When a robot's lid is slammed, the latch bolt has to find something to catch under the metal ledge on which the lid lies. The ledge is 3 mm thick. Measure from its inner edge and its underside. The bolt is 17 mm wide and 12 high, its top 18 below the underside. It moves level toward the edge, its nose stopping 9 mm short of it when shut and 16 mm when drawn back; the nose is sloped underneath. A bulkhead stands 14 mm behind the edge. People lift the robot by its lid, which puts up to 250 N upward on the bolt, and the catch must also keep the lid's front from shifting sideways. Sheet and paint thickness vary, yet the bolt must always shoot home. The need is 300 a year, for outdoor use.

The bolt rubs here at every closing, outdoors, so bare 304 suits better than a painted part. It is 3 mm sheet, 40 wide, folded once. One leg lies under the ledge on two M3 screws and ends 1 mm short of the bulkhead. The other hangs 37 mm down, 10 to 13 mm inside the ledge's edge, so the shut bolt passes right through it and the drawn bolt clears it by 3.

The bend's round outside meets the bolt's sloped nose and pushes it back as the lid falls.

The window is 17.6 x 14 mm. Its sides leave 0.3 each and hold the lid sideways. Its top lies 0.5 over the bolt, which takes up the variation in sheet and paint.

Lifting bends the upper leg over the ledge's edge: 250 N × 11.5 mm / 60 mm³ = 48 MPa, well under the steel's 205.

CAD program (OpenSCAD, mm):

```openscad
// Keeper. Its origin lies level with the ledge's underside, 13 mm inside the ledge's inner edge; -y points to the bulkhead, z is up.

$fn = 96;

LID_TOP = 274;
LID_T = 6;
BOLT_W = 17;
BOLT_TOP = -27;
KEEPER_Y = -143;
KEEPER_W = 40;
KEEPER_T = 3;
KEEPER_TAB = 26;
KEEPER_DROP = 37;
KEEPER_R = 3;  // corners of both free ends
KEEPER_SCREW_X = 12;
KEEPER_SCREW_Y = -163;
KEEPER_WINDOW = [BOLT_W + 0.6, 14];  // its sides hold the lid's front end against side loads
KEEPER_WINDOW_R = 0.4;
KEEPER_PLAY = 0.5;  // over the bolt while the lid lies on the ledge; a strip of foam under the lid takes up this play
SHEET_T = 3;
LEDGE_TOP = LID_TOP - LID_T;
SIDES = [-1, 1];
KEEPER_SCREWS = [for (s = SIDES) [s * KEEPER_SCREW_X, KEEPER_SCREW_Y]];

KEEPER_WINDOW_DROP = LEDGE_TOP - SHEET_T - (LID_TOP + BOLT_TOP + KEEPER_PLAY) + KEEPER_WINDOW[1] / 2;

eps = 0.01;

// The area below and left of the origin, its upper right corner rounded.
module bend(r) {
    hull() {
        translate([-r, -r]) circle(r);
        polygon([[-KEEPER_TAB, 0], [-KEEPER_TAB, -KEEPER_DROP], [0, -KEEPER_DROP]]);
    }
}

// The section of the bent sheet; the inside radius equals its thickness.
module strip() {
    difference() {
        bend(2 * KEEPER_T);
        translate([-KEEPER_T, -KEEPER_T]) bend(KEEPER_T);
    }
}

// The face of one leg, with its free end rounded.
module leg(length) {
    hull() {
        for (s = SIDES)
            translate([s * (KEEPER_W / 2 - KEEPER_R), KEEPER_R - length]) circle(KEEPER_R);
        translate([-KEEPER_W / 2, -KEEPER_R]) square([KEEPER_W, KEEPER_R + eps]);
    }
}

module keeper() {
    difference() {
        intersection() {
            rotate([90, 0, 90])
                linear_extrude(KEEPER_W + 2 * eps, center = true) strip();
            translate([0, 0, -KEEPER_DROP - eps])
                linear_extrude(KEEPER_DROP + 2 * eps) leg(KEEPER_TAB);
            translate([0, eps, 0]) rotate([90, 0, 0])
                linear_extrude(KEEPER_TAB + 2 * eps) leg(KEEPER_DROP);
        }

        // window for the bolt
        translate([0, eps, -KEEPER_WINDOW_DROP]) rotate([90, 0, 0])
            linear_extrude(KEEPER_T + 2 * eps)
                offset(r = KEEPER_WINDOW_R) offset(delta = -KEEPER_WINDOW_R)
                    square(KEEPER_WINDOW, center = true);

        for (p = KEEPER_SCREWS)
            translate([p[0], p[1] - KEEPER_Y, -KEEPER_T - eps])
                cylinder(r = 1.5, h = KEEPER_T + 2 * eps);  // M3
    }
}

keeper();
```
